A 200 g battery is strapped under a quadcopter's flat hub plate and must neither slide nor rest on the screw heads there. The plate is about 52 x 51 mm, drawn in to 42 mm wide at mid-length where a 20 mm strap passes. Measured from its centre, heads 5.7 mm across and 1.65 mm high stand at (±4, ±13), (±15.25, ±15.25) and, with small boards, (±10, ±10) mm. The heads must stay open to a key, the craft lands on the battery and so presses it against this part, and the yearly need is 400.

The part has to grip, cushion and stand higher than the screw heads. Self-adhesive CR rubber 3 mm thick does all three and leaves 1.35 mm between the heads and the battery.

A flat outline suits a steel-rule die, so the shape has only an edge and two windows. Each window surrounds a whole row of six screw positions. That avoids small separate holes with thin rubber between them, and leaves every head open to the key. The window edges clear the heads by about 0.3 mm or more.

A band 13.6 mm wide remains across the middle, between the windows, to support the battery under the strap. The outside is about 48 x 48 mm and follows the plate's ears a little inside their edge, so no rubber overhangs to peel.

The model, in build123d:

```python
"""Battery pad. Self-adhesive rubber that keeps a pack slung underneath off the screw heads."""

from build123d import *

GRIP_T = 3  # the battery pad
GRIP_EAR = [(19.5, 10, 8), (24.5, 14.5, 1), (17.5, 24, 1.5), (11.5, 24, 1), (11.5, 19.5, 3)]
GRIP_WINDOW = [(11.5, 6.8, 3), (19.9, 15.25, 3), (15.25, 19.9, 3), (11.7, 16.4, 2)]


def across(rows):
    """Rows mirrored from right to left, in the order that continues an outline."""
    return [(-x, y, r) for x, y, r in reversed(rows)]


def along(rows):
    """Rows mirrored from +y to -y, in the order that continues an outline."""
    return [(x, -y, r) for x, y, r in reversed(rows)]


def outline(rows):
    """A face with straight sides between the rows, each corner rounded by its radius."""
    with BuildSketch(mode=Mode.PRIVATE) as sketch:
        with BuildLine():
            FilletPolyline([(x, y) for x, y, _ in rows], radius=[r for _, _, r in rows], close=True)
        make_face()
    return sketch.sketch


def battery_pad_rows():
    """The pad's edge, then its two windows."""
    rear, window = GRIP_EAR + across(GRIP_EAR), GRIP_WINDOW + across(GRIP_WINDOW)
    return rear + along(rear), window, along(window)


edge, *windows = battery_pad_rows()
with BuildPart() as pad:
    with BuildSketch():
        add(outline(edge))
        for window in windows:
            add(outline(window), mode=Mode.SUBTRACT)
    extrude(amount=GRIP_T)

result = pad.part
```
